Each drone has two headlamps in its nose, each with two LEDs. Here is what the body of one lamp has to meet.

Datum: the nose's outer surface at the lamp's centre, z outward, x along the window. The shell is 2.2 mm thick, and its window 63.2 x 24.2 mm with 11.7 mm corners. The window is cut straight ahead, 25° off z, so it is centred on the lamp only halfway through the shell; at either face it lies 0.5 mm off. The nose is flat here, but from 27 mm toward its middle it curves back, by 0.5 mm at 33 mm. The circuit board measures 58 x 20 mm. Its LEDs are at x ±17 mm, its face belongs at z −12 mm, and it has a single 3.2 mm hole in the middle for a 2.9 x 9.5 mm tapping screw. Over each LED goes a polycarbonate lens, 20 mm across with a 1.4 mm edge.

The LEDs give off about 1.2 W and may reach 100 °C. Rain strikes from the front, so lens and window edges must be closed. We build 40,000 of these a year.

With LEDs near 100 °C, a common housing plastic such as ABS would be close to softening. Polycarbonate has a margin, and it bonds well to lenses of the same material.

The bezel is 66 x 27 mm and 2.2 mm high. It is 1.4 mm larger than the window on each side; as the window is cut aslant, it covers the edge by 0.8 to 1.9 mm at the surface. This gives a land for adhesive, which closes the gap to rain. At the end toward the middle of the nose the adhesive has to fill up to 0.5 mm, so it must be a gap-filling one, such as neutral-cure silicone of the alkoxy type; the oxime type can crack polycarbonate. Behind the bezel, a rim 3 mm deep centres the lamp, with 0.6 mm on each side halfway through the shell and about 0.1 mm where the slanting window comes closest.

A tapered cup runs from each lens to its LED. It narrows from 16.5 to about 7.6 mm, so light leaves through the lens and not into the nose. Each lens drops into a seat 20.3 mm wide and 1.3 mm deep.

The board has only one hole. A post between the cups takes its screw, while the ends of both cups support it near the LEDs. Every feature opens along z, so the mould needs no slides.

The model, in CadQuery:

```python
"""Lamp housing. A bezel with two reflector cups; z = 0 lies on the nose."""

import cadquery as cq

PILOT = 2.4  # core hole of a 2.9 screw for plastics

LAMP_L, LAMP_W, LAMP_EYES, LAMP_DEPTH = 66, 27, (-17, 17), 12


def pad(length, width, z0, z1, r, draft):
    """An extrusion from z0 to z1 that narrows by its draft."""
    outline = cq.Sketch().rect(length, width).vertices().fillet(r)
    return cq.Workplane("XY", origin=(0, 0, z0)).placeSketch(outline).extrude(z1 - z0, taper=draft)


def posts(spots, d, z0, z1, draft=0):
    """Round bosses or holes from z0 to z1 that narrow by their draft."""
    return cq.Workplane("XY", origin=(0, 0, z0)).pushPoints(spots).circle(d / 2).extrude(z1 - z0, taper=draft)


eyes = [(x, 0) for x in LAMP_EYES]
lamp = (
    pad(LAMP_L, LAMP_W, 0, 2.2, LAMP_W / 2 - 0.3, 10)
    .union(pad(LAMP_L - 4, LAMP_W - 4, 0, -3, LAMP_W / 2 - 2.3, 1))
    .cut(pad(LAMP_L - 6.6, LAMP_W - 6.6, -3, 0, LAMP_W / 2 - 3.6, 1))
    .union(posts(eyes, 19, 0, -LAMP_DEPTH, 19))
    .union(posts([(0, 0)], 6.6, 0, -LAMP_DEPTH, 1))
    .cut(posts(eyes, 20.3, 2.2, 0.9))
    .cut(posts(eyes, 16.5, 0.9, -LAMP_DEPTH, 19))
    .cut(posts([(0, 0)], PILOT + 0.1, -LAMP_DEPTH, -1, 0.55))
)

result = lamp
```
